- Links the driver of an air cylinder rigidly to a carriage on its own ball guide. The two are set true to each other once, then locked without play.
- Datum: bore axis and carriage centre; x sideways, y along travel, z up.
- Driver: flat top at z 6, M4 thread at x 26. Two 3 mm dowels stand 3.5 mm proud at x 29.5, y ±15.
- Carriage: a notch 40.02 mm long, each end held to ±0.012 mm, with its roof at z 19.5; outer face at x 33, inner side open to x 18. An M4 x 20 screw comes through each end at x 24.5, z 12 and reaches 6.5 mm into the notch. Its hole has 0.4 mm of play all round.
- The driver's screw is tightened from above, through the carriage.
- Load: 204 N either way, acting on the bore's axis; reversed every stroke.
- Volume: 1,500 a year.

The load acts √(24.5² + 12²) = 27.3 mm from the end screws, so the joint sees 204 N × 27.3 mm = 5.6 N m as well as the thrust. Clamping both ends flat in the notch carries this without play, where a loose key would knock.

The block is 40 mm long, 14 mm wide and 13 mm high, with 0.5 mm left above it for setting. Its ends are ground to ±0.004 mm each. The notch is then at most 0.02 + 0.024 + 0.008 = 0.052 mm longer, which the screws draw shut without bowing the carriage much. At the other extreme the block is 0.012 mm too long, and a shorter one must be picked for that carriage.

- M4 threads in both ends take the carriage screws.
- A 4.5 mm hole with an 8 mm counterbore, 4.2 mm deep, takes the driver's screw.
- Two 3.03 mm reamed holes slip over the dowels.

C45 bar is milled all round: it grinds well and its threads stand repeated tightening. The zinc plating leaves the ends and dowel holes bare, because its thickness would spoil these fits.

CAD program (CadQuery, mm):

```python
"""Coupling block."""

import cadquery as cq


class Holes:
    def __init__(self, spots, way, d, depth, lead=0, tap=0, thread=0, flat=False):
        self.spots, self.way = spots, way
        self.d, self.depth, self.lead = d, depth, lead
        self.tap, self.thread, self.flat = tap, thread, flat


PZ = (0, 0, 1)
SIDES = (-1, 1)
TAP_DRILL = {2: 1.6, 2.5: 2.05, 3: 2.5, 4: 3.3, 5: 4.2, 6: 5.0}
DRILL_POINT = 0.3  # height of a 118 degree point, in diameters
LEAD = 0.3  # lead-in chamfer of holes
SIDE_X = 33  # outer face of carriage, coupling block and driver
THRUST_X, THRUST_Z = 24.5, 12
COUPLING_L, COUPLING_W, COUPLING_H = 40, 14, 13
COUPLING_X = SIDE_X - COUPLING_W / 2
DRIVER_H = 12
COUPLING_Z = DRIVER_H / 2
COUPLING_CHAMFER, COUPLING_LEAD = 0.4, 0.6  # its upright edges, and its top
COUPLING_HOLE, COUPLING_BORE = 4.5, 8
COUPLING_SINK = 4.2
DOWEL_D, DOWEL_L, DOWEL_X, DOWEL_Y = 3, 8, 29.5, 15
DOWEL_DEEP, DOWEL_PLAY = 4.5, 0.03  # pressed into the driver, a slip fit in the block's unplated holes


def tapped(spots, way, size, thread, depth, lead=LEAD):
    """A pattern of metric tapped holes."""
    return Holes(spots, way, TAP_DRILL[size], depth, lead, size, thread)


DOWEL_SPOTS = [(DOWEL_X, s * DOWEL_Y, COUPLING_Z) for s in SIDES]
DOWEL_HOLES = Holes(DOWEL_SPOTS, PZ, DOWEL_D + DOWEL_PLAY, DOWEL_L - DOWEL_DEEP + 0.5, LEAD, flat=True)  # reamed
DOWEL_PILOTS = Holes(DOWEL_SPOTS, PZ, DOWEL_D - 0.2, DOWEL_HOLES.depth + 0.7)
THRUST_TAPS = [tapped([(THRUST_X, s * COUPLING_L / 2, THRUST_Z)], (0, -s, 0), 4, 8, 10) for s in SIDES]


def cut_holes(body, *patterns):
    """Cuts hole patterns into a body."""
    for h in patterns:
        mouth = (h.tap or h.d) / 2
        steps = [(mouth + h.lead, 0), (mouth, h.lead)] if h.lead else [(mouth, 0)]
        if h.tap and h.thread < h.depth:
            steps += [(mouth, h.thread), (h.d / 2, h.thread)]
        steps += [(steps[-1][0], h.depth), (0, h.depth + (0 if h.flat else DRILL_POINT * h.d))]
        tool = turned([(0, 0), *steps]).val()
        for spot in h.spots:
            place = cq.Location(cq.Plane(origin=spot, xDir=(1, 0, 0), normal=h.way))
            body = body.cut(cq.Workplane(obj=tool.moved(place)))
    return body


def turned(outline):
    """The solid that an outline of (radius, z) sweeps about z."""
    return cq.Workplane("XZ").polyline(outline).close().revolve(360, (0, 0, 0), (0, 1, 0))


block = (
    cq.Workplane("XY", origin=(COUPLING_X, 0, COUPLING_Z))
    .box(COUPLING_W, COUPLING_L, COUPLING_H, centered=(True, True, False))
    .edges("|Z")
    .chamfer(COUPLING_CHAMFER)
    .faces(">Z")
    .edges()
    .chamfer(COUPLING_LEAD)
    .faces(">Z")
    .workplane(centerOption="CenterOfMass")
    .cboreHole(COUPLING_HOLE, COUPLING_BORE, COUPLING_SINK)
)

result = cut_holes(block, DOWEL_PILOTS, DOWEL_HOLES, *THRUST_TAPS)
```
